We need the end piece that joins a robot's upper arm tube to its elbow housing, so that the elbow can be unbolted. Measure from the housing's port face, along the tube's axis.

The housing offers a 120 mm bore 5 mm deep, twelve M5 threads 12 mm deep on a 141 mm circle, and a 5 mm dowel on the same circle, at the top, midway between two threads. Its port is 152 mm across. The tube is 6061, 125 mm outside with a 5 mm wall, and begins at 60 mm. On top, at 36 mm, stands a 20 mm round post for a cable conduit, held by an M6 screw; its foot lies 60.9 mm from the axis. Power leads run through the middle and need 68 mm.

With a 20 kg carton at full reach the joint bends with up to 400 N m, and the load swings about eight times a minute for ten years. The elbow's brake can put 850 N m through it. Make 300 a year.

The tube is 6061, so the flange is too: the two weld well. Everything but the holes and one small flat is round, which makes it a lathe part.

The tube's end gets a full-depth butt weld, because a fillet weld would leave an open root under a swinging load. A 114 mm spigot reaches 10 mm into the tube and backs the weld, with 1 mm of play for the raw bore. The hub is bevelled at 45° and has a 3 mm step that sets the root gap.

The weld starts 53 mm from the port, so its heat stays away from the screw holes. Face, 119.9 mm pilot and dowel hole are finished after welding, which removes the distortion.

The disc is 156 mm across and 10 mm thick, with 6 mm under each screw head. Under the brake's torque the most loaded M5 takes 4 x 850 / (12 x 0.141) = 2.0 kN. A 12 mm radius leads the disc into the hub, cut away only at the screw heads. The bore is 101 mm, ample for the leads. On top a milled flat and an M6 thread seat the post.

The model, in FreeCAD:

```python
"""Elbow flange."""

import math

import FreeCAD as App
import Part
from FreeCAD import Vector

CLEAR = {3: 3.4, 4: 4.5, 5: 5.5, 6: 6.6, 8: 9, 10: 11, 16: 17.5}
COUNTERBORE = {3: 6, 4: 8, 5: 10, 6: 11, 8: 14, 10: 17}
MILLED_PLAY = 0.1
LEAD_IN = 0.5
REAM = 0.2


def polar(r, angle):
    return r * math.cos(math.radians(angle)), r * math.sin(math.radians(angle))


UPPER_TUBE = (125, 5)
HUB, TUBE_SPIGOT, FLANGE_PILOT, FLANGE_PIN = 60, 10, 4, 5
# Elbow flange
d, t, blend, pilot_d, grip = 156, 10, 12, 120, 6
# Its ring of screws: thread, count, circle, angle of the first
m, count, pcd, start = 5, 12, 141, 15
HUB_WALL, TUBE_PLAY = 7, 1  # inside the tube's bore; on a spigot's diameter, for the raw tube's scatter
ROOT_FACE = 1
ROOT_GAP = 3
POST_D = 20
POST_AT = 36
POST_FLAT = 1.6
UP, DOWN = Vector(0, 0, 1), Vector(0, 0, -1)


def section(*points):
    """The half section of a round piece, from (diameter, z) corners.

    A third number at a corner is its chamfer, or its radius if negative.
    """
    corners = [Vector(p[0] / 2, 0, p[1]) for p in points]
    edges, ends = [], []
    for i, p in enumerate(points):
        corner = corners[i]
        size = p[2] if len(p) == 3 else 0
        if size == 0:
            ends.append((corner, corner))
            continue
        back = (corners[i - 1] - corner).normalize()
        ahead = (corners[(i + 1) % len(corners)] - corner).normalize()
        if size > 0:
            first, last = corner + back * size, corner + ahead * size
            edges.append(Part.LineSegment(first, last).toShape())
        else:
            r, half = -size, back.getAngle(ahead) / 2
            reach = r / math.tan(half)
            first, last = corner + back * reach, corner + ahead * reach
            middle = corner + (back + ahead).normalize() * (r / math.sin(half) - r)
            edges.append(Part.Arc(first, middle, last).toShape())
        ends.append((first, last))
    for i in range(len(ends)):
        edges.append(Part.LineSegment(ends[i - 1][1], ends[i][0]).toShape())
    return Part.Face(Part.Wire(Part.sortEdges(edges)[0]))


def drill(places, d, depth, direction=DOWN):
    return [Part.makeCylinder(d / 2, depth, place, direction) for place in places]


def ream(places, d, depth, direction=DOWN):
    """Blind dowel holes, with the drilled hole under them."""
    return drill(places, d, depth, direction) + drill(places, d - REAM, depth + 1, direction)


def weld_shoulder(tube_d, wall, z):
    """The corners of a hub from its bevel down to its spigot; the tube starts at z."""
    root = tube_d - 2 * (wall - ROOT_FACE)
    return (tube_d, z - ROOT_GAP - wall + ROOT_FACE), (root, z - ROOT_GAP), (root, z), (tube_d - 2 * wall - TUBE_PLAY, z)


def post_seat(y, z):
    """A flat and a thread for a conduit post."""
    inward = Vector(0, -1, 0)
    return drill([Vector(0, y + 5, z)], POST_D + 1, 5, inward) + drill([Vector(0, y, z)], 6, 14, inward)


to_skim = 0

tube_d, wall = UPPER_TUBE
pilot, spigot, bore = pilot_d - MILLED_PLAY + 2 * to_skim, tube_d - 2 * wall - TUBE_PLAY, tube_d - 2 * (wall + HUB_WALL)
flange = section((bore, -FLANGE_PILOT, 1), (pilot, -FLANGE_PILOT, LEAD_IN), (pilot, -to_skim), (d, -to_skim, LEAD_IN), (d, t, -2), (tube_d, t, -blend),
                 *weld_shoulder(tube_d, wall, HUB), (spigot, HUB + TUBE_SPIGOT, 1), (bore, HUB + TUBE_SPIGOT, 1)).revolve(Vector(0, 0, 0), UP, 360)

bolts = [polar(pcd / 2, start + k * 360 / count) for k in range(count)]
flange = flange.cut(drill([Vector(x, y, grip) for x, y in bolts], CLEAR[m], grip))
flange = flange.cut(drill([Vector(x, y, HUB) for x, y in bolts], COUNTERBORE[m], HUB - grip))
flange = flange.cut(ream([Vector(0, pcd / 2, 0)], FLANGE_PIN, t - 4, UP))
flange = flange.cut(post_seat(tube_d / 2 - POST_FLAT, POST_AT))

result = flange.removeSplitter()
Part.show(result)
```
